A robot fish carries a fixed fin under each side of its belly, and each fin is a sealed flow cell without a pump. Design the outward skin of the left one, which holds the cathode side.

Datum: snout, x aft, y up. The belly is flat at y=-55 from x=103 to 166, and the skin is bonded to it along its top edge. Aft of that the belly rises, by 0.4 mm at x=176, where the straight top edge ends; adhesive fills this gap.

The inward skin has this outline (x,y,radius): 97.5,-55,4.5; 116.5,-86.5,95; 155.5,-117.5,43; 195,-100.5,33; 203.5,-55,24. Its channel starts 4 mm inside. Round the channel it has a lip 0.8 mm high, standing 1.7 mm outside the channel's edge. A membrane lies on the seam and reaches 1.5 mm past the channel; its edge must be pressed down.

The cathode side needs 5 mm of liquid depth, including 1 mm of felt. A 0.25 mm collector wire leaves through the rim at 192.7,-96.5, and its tail ends at 195,-96.5.

The fin sees salt water at 0.5 m, knocks against tank walls and no pump pressure. Quantity: three a year.

With no pressure to hold, this skin mainly has to survive knocks and stay tight. It is cast in Shore 20A silicone with a 3.8 mm wall over the 5 mm pocket, 8.8 mm from the seam to the outer face. The outer edge is rounded by 3 mm, so nothing sharp meets a wall or a hand.

A spigot 0.8 mm tall stands round the pocket and reaches 1.5 mm past its edge. It enters the other skin's lip with 0.2 mm play, which locates the two halves, and its face presses on the membrane's edge. Outside the lip's inner edge 2.3 mm of flat rim remains for adhesive.

The collector leaves by a slot 0.35 mm wide that turns along the rim before it goes out. A pull on the wire is taken at the bend and not by the felt. Adhesive fills the slot as the rim is bonded.

CAD program (build123d, mm):

```python
"""Pelvic outer skin left. x and y run from the snout; z runs outward from the seam, which lies 25 mm left of the fish's middle plane."""

from functools import cache
from math import acos, atan2, cos, tan
from build123d import *

LEFT, RIGHT = 1, -1
SIDES = (LEFT, RIGHT)
BELLY = -55
CATHODE_SPACE = 5
FELT = 1
MEMBRANE = 0.13
LEDGE = 1.5  # the membrane's seat round the pocket
LIP = 0.8
WIRE, WIRE_BEND, WIRE_TAIL = 0.25, 1.2, 3
WIRE_WAY, WIRE_GRIP = 0.35, 2
TAIL_HALF = [(0, 27.5), (84, 16.5), (142, 14.5)]  # half thickness along it
TAIL_POCKET = [(4, -26.5, 2), (63, -21.5, 52), (128, -21.5, 3), (128, 20.5, 3), (73.5, 20.5, 52), (4, 26.5, 2)]
TAIL_RIB, TAIL_RIB_START, TAIL_FORK, TAIL_PRONG_Y = 5, 14.5, (83, 92), 8
SPINE_ROOT_Y = 58
SPINES = [(81.5, 8, 21, 105), (103, 18, 22, 114.5), (126, 21, 19, 117.5), (147, 30, 18, 118.5), (170, 55, 13.5, 117.5)]
SPINE_TIP = 35
DORSAL_BASE = [(70, 44, 3), (174.5, 44, 3), (174.5, 60, 3), (70, 66, 3)]
DORSAL_RIM = 4
PECTORAL = [(-2, -14.5, 3), (47, -50.5, 2.2), (61, -12.5, 34), (98.5, -17, 2.2), (92.5, 14.5, 21), (134.5, 22, 2.2), (116.5, 40, 15), (129, 60, 2.2),
            (98.5, 48.5, 12), (89, 74.5, 2.2), (-2, 21, 3)]
RAYS = [((86, 70), 30.5, 88, 10, 65), ((122, 54.5), 20, 97, 39, 90), ((126, 22.5), 12, 97, 6, 74), ((92.5, -13.5), -1, 42, 5, 65), ((44, -45), -35, 44, 4, 46)]
RAY_RIB = 5.6
RIBS = [*((tip, angle, length) for (tip, angle, *_), length in zip(RAYS[1:-1], (97, 113, 74))), ((120, 38), 16, 56), ((97, 2.5), 5, 39), ((52, -31), -20, 17)]
FINGERS = [((24, 26), (88, 56)), ((9, 4.5), (108, 26.5)), ((9, -6.5), (87, -7.2)), ((10, -14), (42, -35))]  # the rooms between the rays, from mouth to end
PECTORAL_RIM = 4.5
PELVIC = [(97.5, BELLY, 4.5), (116.5, -86.5, 95), (155.5, -117.5, 43), (195, -100.5, 33), (203.5, BELLY, 24)]
PELVIC_RIM = 4
PELVIC_WALL = 3.8
PELVIC_EDGE = 3


def outline(corners, inset=0):
    """The face inside corners (x, y, radius), moved inward by inset. Radii shrink where a side is too short for them."""
    count = len(corners)
    points = [Vector(x, y) for x, y, _ in corners]
    ways = [(points[(k + 1) % count] - points[k]).normalized() for k in range(count)]
    turns = [atan2(ways[k - 1].cross(ways[k]).Z, ways[k - 1].dot(ways[k])) for k in range(count)]
    inward = [Vector(-way.Y, way.X) for way in ways]
    points = [p + (inward[k - 1] + inward[k]) * (inset / (1 + cos(turns[k]))) for k, p in enumerate(points)]
    radii = [r and max(r - inset * (1 if turn > 0 else -1), 1) for (_, _, r), turn in zip(corners, turns)]
    legs = [r * tan(abs(turn) / 2) for r, turn in zip(radii, turns)]
    room = [min(1, 0.97 * (points[(k + 1) % count] - points[k]).length / (legs[k] + legs[(k + 1) % count] or 1)) for k in range(count)]
    legs = [leg * min(room[k - 1], room[k]) for k, leg in enumerate(legs)]
    with BuildSketch() as face:
        with BuildLine():
            for k, p in enumerate(points):
                after = (k + 1) % count
                if legs[k]:
                    TangentArc(p - ways[k - 1] * legs[k], p + ways[k] * legs[k], tangent=ways[k - 1])
                Line(p + ways[k] * legs[k], points[after] - ways[k] * legs[after])
        make_face()
    return face.sketch


def path(points, radius):
    """Straight runs through points, joined by bends of that radius."""
    points = [Vector(p) for p in points]
    with BuildLine() as line:
        start = points[0]
        for before, corner, after in zip(points, points[1:], points[2:]):
            come, go = (corner - before).normalized(), (after - corner).normalized()
            leg = radius * tan(acos(come.dot(go)) / 2)
            if (corner - come * leg - start).length > 1e-6:
                Line(start, corner - come * leg)
            start = corner + go * leg
            TangentArc(corner - come * leg, start, tangent=come)
        Line(start, points[-1])
    return Wire(line.edges())


def slab(sketch, z0, z1, edge=0):
    """A prism from z0 to z1, its edge at z1 rounded."""
    with BuildPart() as prism:
        extrude(sketch.moved(Pos(0, 0, z0)), z1 - z0, dir=(0, 0, 1))
        if edge:
            fillet(prism.edges().group_by(Axis.Z)[-1 if z1 > z0 else 0], edge)
    return prism.part


def handed(part, hand):
    """The part as drawn, or its mirror image in the xy plane."""
    with BuildPart() as piece:
        add(part)
        if hand < 0:
            mirror(about=Plane.XY, mode=Mode.REPLACE)
    return piece.part


def spot(frame, *point):
    return (frame * Pos(*point)).position


def lip(cell):
    """The height at which the skins' rims meet; the tail's tray needs no lip, as it lies in a recess."""
    return 0 if cell == "tail" else LIP


def spine_frame(x, rake):
    return Pos(x, SPINE_ROOT_Y) * Rot(0, 0, -rake)


def spine(x, rake, width, length, inset=0, start=-6, end=None):
    """One spine; its tip is pointed in front and round behind."""
    half = width / 2
    top = [(half, end + inset, 0), (-half, end + inset, 0)] if end else [(half, length - 0.2 * width, 0.7 * width), (-half, length + 1, 3.2)]
    return outline([(-half, start - inset, 0), (half, start - inset, 0), *top], inset).moved(spine_frame(x, rake))


@cache
def pocket(cell, grow=0):
    """The wetted room of a cell, grown all round."""
    if cell == "dorsal":
        with BuildSketch() as comb:
            add(outline(DORSAL_BASE, DORSAL_RIM - grow))
            for x, rake, width, length in SPINES:
                add(spine(x, rake, width, length, DORSAL_RIM - grow, end=length - SPINE_TIP + grow))
        return comb.sketch
    if cell == "pectoral":
        with BuildSketch() as fan:
            add(outline(PECTORAL, PECTORAL_RIM - grow))
            for tip, angle, length in RIBS:
                with Locations(Pos(*tip) * Rot(0, 0, angle)):
                    SlotCenterToCenter(2 * length, RAY_RIB - 2 * grow, mode=Mode.SUBTRACT)
        return fan.sketch
    if cell == "tail":
        prongs = [[(TAIL_RIB_START, way * TAIL_PRONG_Y), (TAIL_FORK[0], way * TAIL_PRONG_Y), (TAIL_FORK[1], 0)] for way in SIDES]
        with BuildSketch() as channels:
            add(outline(TAIL_POCKET, -grow))
            for rib in (*prongs, [(TAIL_FORK[1], 0), (TAIL_HALF[-1][0], 0)]):
                SlotArc(path(rib, TAIL_RIB), TAIL_RIB - 2 * grow, mode=Mode.SUBTRACT)
        return channels.sketch
    return outline(PELVIC, PELVIC_RIM - grow)


def collector_route(cell, pole):
    """The stitch line of a current collector, from its tail outside the rim, a short way along the rim, and over the felt"""
    cathode = pole == "cathode"
    if cell == "tail":
        y, wall, near, far, row = (-12 if cathode else -8), TAIL_POCKET[0][0] - WIRE_GRIP / 2, 8, 123, 18
        upper = [(far, row), (far, 7), (94, 7), (87, 13), (near, 13), (near, 2), (80, 2)]
        return [(-WIRE_TAIL, y), (wall, y), (wall, row), *upper, *((u, -v) for u, v in upper[::-1]), (near, -row)]
    if cell == "dorsal":
        route, x = [], (76 if cathode else 78.5)
        front, floor = (edge + DORSAL_RIM - WIRE_GRIP / 2 for edge in DORSAL_BASE[0][:2])
        for root, rake, _, length in SPINES:
            frame = spine_frame(root, rake)
            route += [spot(frame, u, v) for u, v in ((-1.5, -4), (-1.5, length - SPINE_TIP - 5), (1.5, length - SPINE_TIP - 5), (1.5, -4))]
        return [(x, DORSAL_BASE[0][1] - WIRE_TAIL), (x, floor), (front, floor), (front, SPINE_ROOT_Y), (79.5, SPINE_ROOT_Y), *[(p.X, p.Y) for p in route[1:-1]]]
    if cell == "pectoral":
        wall = PECTORAL[0][0] + PECTORAL_RIM - WIRE_GRIP / 2
        fan = []
        for mouth, end in ((Vector(a), Vector(b)) for a, b in FINGERS):
            aside = Vector(0, 0, 1.5).cross((end - mouth).normalized())
            fan += [(p.X, p.Y) for p in (mouth + aside, end + aside, end - aside, mouth - aside)]
        y, leave, fan = (-3, 15, fan[:-1]) if cathode else (-9, -1, fan[:0:-1])
        return [(PECTORAL[0][0] - WIRE_TAIL, y), (wall, y), (wall, leave), *fan]
    rows = [(118, -61), (180, -61), (186, -71.5), (121, -71.5), (126, -81), (185, -81), (185, -87), (134, -87), (142, -93.5), (176, -93.5)]
    return [(195, -96.5), (189, -96.5), (193.4, -89.5), (189, -87.5), *rows[::-1]] if cathode else [(99.5, -64), (106.3, -64), (110.5, -71), *rows]


@cache
def wire_way(cell, pole):
    """The cranked slot in which a collector leaves the cell; it takes the pull off the felt, and fills with adhesive as the rim is bonded."""
    with BuildSketch() as slot:
        with BuildLine():
            add(path(collector_route(cell, pole)[:5 if cell == "dorsal" else 4], WIRE_BEND).edges())
        trace(line_width=WIRE_WAY)
    return slab(slot.sketch, 0, FELT + WIRE) if pole == "cathode" else slab(slot.sketch, lip(cell), -MEMBRANE - FELT - WIRE)


def spigot(cell):
    """It locates the cathode's skin inside the lip, and presses on the membrane's edge."""
    return slab(pocket(cell, LEDGE), 0, LIP)


def cathode_room(cell):
    with BuildPart() as room:
        extrude(pocket(cell), CATHODE_SPACE)
        add(wire_way(cell, "cathode"))
    return room.part


side = LEFT

with BuildPart() as skin:
    add([slab(outline(PELVIC), LIP, CATHODE_SPACE + PELVIC_WALL, PELVIC_EDGE), spigot("pelvic")])
    add(cathode_room("pelvic"), mode=Mode.SUBTRACT)

result = handed(skin.part, side)
```
